- Job: hold a rigid air fitting on the back of a glove's finger, so that it can be pressed in by thumb and changed after a leak.
- Datum: top of the cloth, under the fitting's middle; x along the finger.
- The fitting's axis lies at z 13. Under it is a T-shaped foot, 8 mm long: flange 8 mm wide and 1.4 mm thick, its underside at z 5.4, on a 2 mm web. A gate stub of up to 0.5 mm may stand at the underside's middle.
- From below, two nylon pins of 2.5 mm come through the cloth at x ±7.8. Their 3.5 mm collars end flush with it.
- Corrugated tubes begin at x ±9.2 and leave 4.5 mm above the cloth.
- Above its foot the fitting is round: 10.2 mm in diameter, with collars of 11.8 mm from x ±4.9 outward and clamp rings of 14 mm at x ±8.
- Worst load: 18.8 N along the finger, and 16 N of lift on each side of the flange.
- 160,000 a year; sweat and room temperature.

Pressing in by thumb and holding 16 N a side calls for a snap fit in a tough plastic, so this is a PA6 moulding.

Two hooks reach 0.6 mm over the flange. Each is 1.6 mm thick at the plate and thins by 5° upward. Springing out by 0.6 mm over 5 mm strains it by about 1.5 x 1.4 x 0.6 / 25 = 5%, which nylon takes for the few times a fitting is changed. If only half a hook's length carries the lift, the hook is stressed most just under its catch, where it is 1.17 mm thick: 16 x 0.98 / (4 x 1.17² / 6) = 17 MPa of bending, and 3 MPa of pull. Moist nylon yields near 40 MPa.

A narrow rib holds the foot at z 5.4, with a notch 0.6 mm deep for the gate stub. Stops at both ends, 8.2 mm apart, take the push along the finger: 18.8 N on 5.6 x 0.7 mm below their lead-in, 4.8 MPa.

Slots through the plate under the catches let the lower mould half form them, so no slide is needed. The plate is 2 mm thick, which leaves room under the tubes for the pins' staked heads.

The model, in CadQuery:

```python
"""Saddle. Staked on the two nylon pins (studs), before the fitting's T-shaped foot (keel) is snapped in."""

import math

import cadquery as cq

DRAFT = 1
AXIS_HEIGHT = 13
KEEL_LENGTH = 8
KEEL_WIDTH = 8
KEEL_FLANGE = 1.4
KEEL_DEPTH = 7.6
KEEL_PLAY = 0.1
HOOK_ARM, HOOK_CATCH, HOOK_HEAD, SEAT_RIB, STOP_WALL, STOP_WIDTH, STOP_RISE = 1, 0.6, 1.9, 1.4, 1.2, 5.6, 1
SADDLE_PLATE = 2
SADDLE_WIDTH = 12
HOOK_FLARE = 5  # the hooks also hold the keel sideways, so they widen toward their roots
CATCH_PLAY, GATE_NOTCH, GATE_NOTCH_DEPTH = 0.2, 3, 0.6  # room over the keel's flange, and in the seat for the stub of the keel's gate
KEEPER_STUDS = (-7.8, 7.8)
STUD_D = 2.5
STUD_LUG = 7
STUD_HOLE = STUD_D + 0.2
SEAT_HEIGHT = AXIS_HEIGHT - KEEL_DEPTH
CATCH_HEIGHT = SEAT_HEIGHT + KEEL_FLANGE + CATCH_PLAY
HOOK_Y, HOOK_TIP_Y = KEEL_WIDTH / 2 + KEEL_PLAY, KEEL_WIDTH / 2 - HOOK_CATCH


def drafted_block(length, width, height, draft):
    """A block on the XY plane, length by width at its top and wider toward its foot."""
    spread = 2 * height * math.tan(math.radians(draft))
    return (
        cq.Workplane("XY")
        .rect(length + spread, width + spread)
        .workplane(offset=height)
        .rect(length, width)
        .loft(ruled=True)
    )


def hook_windows():
    """Two slots through the plate, up to the hooks' catches."""
    slot = drafted_block(KEEL_LENGTH + 0.4, HOOK_ARM, CATCH_HEIGHT, DRAFT / 2)
    y = HOOK_Y - HOOK_ARM / 2
    return slot.translate((0, y, 0)).union(slot.translate((0, -y, 0)))


studs = KEEPER_STUDS

top, windows = CATCH_HEIGHT + HOOK_HEAD, hook_windows()
side = [(HOOK_Y, 0), (HOOK_Y, CATCH_HEIGHT), (HOOK_TIP_Y, CATCH_HEIGHT), (HOOK_TIP_Y, CATCH_HEIGHT + 0.4), (HOOK_Y + 0.15, top)]
keel_space = (
    cq.Workplane("YZ")
    .polyline(side + [(-y, z) for y, z in side[::-1]])
    .close()
    .extrude(KEEL_LENGTH, both=True)
)
hooks = drafted_block(KEEL_LENGTH, 2 * (HOOK_Y + HOOK_ARM), top, HOOK_FLARE).cut(keel_space)

seat = (
    drafted_block(KEEL_LENGTH + STOP_WALL, SEAT_RIB, SEAT_HEIGHT, DRAFT / 2)
    .faces(">Z")
    .workplane(origin=(0, 0, SEAT_HEIGHT))
    .rect(GATE_NOTCH, GATE_NOTCH)
    .cutBlind(-GATE_NOTCH_DEPTH, taper=DRAFT)
)

stop = (
    drafted_block(STOP_WALL, STOP_WIDTH, SEAT_HEIGHT + STOP_RISE, DRAFT / 2)
    .faces(">Z")
    .edges("|Y")
    .chamfer(0.3)
)
stop_x = (KEEL_LENGTH + 2 * KEEL_PLAY + STOP_WALL) / 2

lugs = (
    cq.Workplane("XY")
    .box(max(studs) - min(studs) + STUD_LUG, STUD_LUG, SADDLE_PLATE, centered=(True, True, False))
    .edges("|Z")
    .fillet(STUD_LUG / 2 - 0.5)
)
plate = (
    cq.Workplane("XY")
    .box(KEEL_LENGTH + 5, SADDLE_WIDTH, SADDLE_PLATE, centered=(True, True, False))
    .edges("|Z")
    .fillet(2)
    .union(lugs)
    .faces("<Z")
    .workplane(origin=(0, 0, 0))
    .pushPoints([(x, 0) for x in studs])
    .hole(STUD_HOLE)
)

result = (
    plate.union(hooks)
    .union(seat)
    .union(stop.translate((stop_x, 0, 0)))
    .union(stop.translate((-stop_x, 0, 0)))
    .cut(windows)
)
```
